The rower in our toy boat has two arms, and I would like one upper arm that serves left and right. Datum: the shoulder pin and the side of the torso.

The shoulder turns on a 1.2 mm nail whose head stops 3.4 mm from the torso's side. The elbow is 25 mm from the pin and does not move: the forearm is glued on at a 45° bend. The forearm is a strip 7.5 mm wide and 2.5 mm thick with a square end that runs 3.75 mm past the elbow point. The end's corner toward the shoulder is rounded to 0.8 mm, and the other is cut off by 2.5 mm. Its inner face lies 2.3 mm from the torso's side.

The bend must come out the same on every figure, because it sets the length of the linkage. The crank pushes on the hand with up to 0.4 N. The torso swells when wet. Count on 4,000 a year.

The bend is the critical dimension, so the wood sets it and not the builder. A rebate 0.8 mm deep takes the forearm's rounded corner, and has the same 0.8 mm radius. Its two walls stand at 45° either side of the arm's length and hold the forearm at the right angle while the glue dries.

The rebate's rounded point lies on the arm's middle line, 20 mm from the shoulder. The piece is therefore the same either way up, and turning it over makes the other arm. The rebate is sized 0.1 mm over the strip's width, for glue.

The arm is routed from 2.5 mm spruce, 7.5 mm wide to match the forearm and 32.5 mm long, with a round shoulder. Between torso and nail head that thickness leaves 0.9 mm in all, so a swollen torso does not clamp it. The hole is 1.5 mm, 0.3 mm over the nail, and turns freely.

Under the rebate 1.7 mm of wood remains, ample for 0.4 N.

The part in build123d (millimetres):

```python
"""Upper arm. From the shoulder along X. The rebate's corner lies on the middle line, so that one piece serves both sides.
Z = 0 is the middle of the thickness, 1.85 mm from the torso's side; the rebate is in the +Z face, away from the torso."""

from math import radians, sin
from build123d import *

STRIP = 2.5  # thickness of the arm and the forearm
CORNER_R = 0.8  # the rebate's routed inside corner
GLUE_PLAY = 0.1  # over the forearm's width, for glue
PIN_PLAY = 0.3
LIMB_WIDTH = 7.5
UPPER_ARM = 25
ELBOW_BEND, ELBOW_REBATE = 45, 0.8  # the forearm's corner is glued into a rebate, which makes both arms alike
PIN_D = 1.2
PIN_HOLE = PIN_D + PIN_PLAY
ELBOW_CORNER = Vector(UPPER_ARM - (LIMB_WIDTH + GLUE_PLAY) / 2 / sin(radians(ELBOW_BEND)), 0)

with BuildPart() as arm:
    with BuildSketch():
        Circle(LIMB_WIDTH / 2)
        Rectangle(UPPER_ARM + LIMB_WIDTH / 2, LIMB_WIDTH, align=(Align.MIN, Align.CENTER))
        Circle(PIN_HOLE / 2, mode=Mode.SUBTRACT)
    extrude(amount=STRIP / 2, both=True)
    with BuildSketch(Plane.XY.offset(STRIP / 2)):
        with Locations(Pos(ELBOW_CORNER) * Rot(0, 0, ELBOW_BEND)):
            RectangleRounded(2 * LIMB_WIDTH, 2 * LIMB_WIDTH, CORNER_R, align=(Align.MIN, Align.MAX))
    extrude(amount=-ELBOW_REBATE, mode=Mode.SUBTRACT)

result = arm.part
```
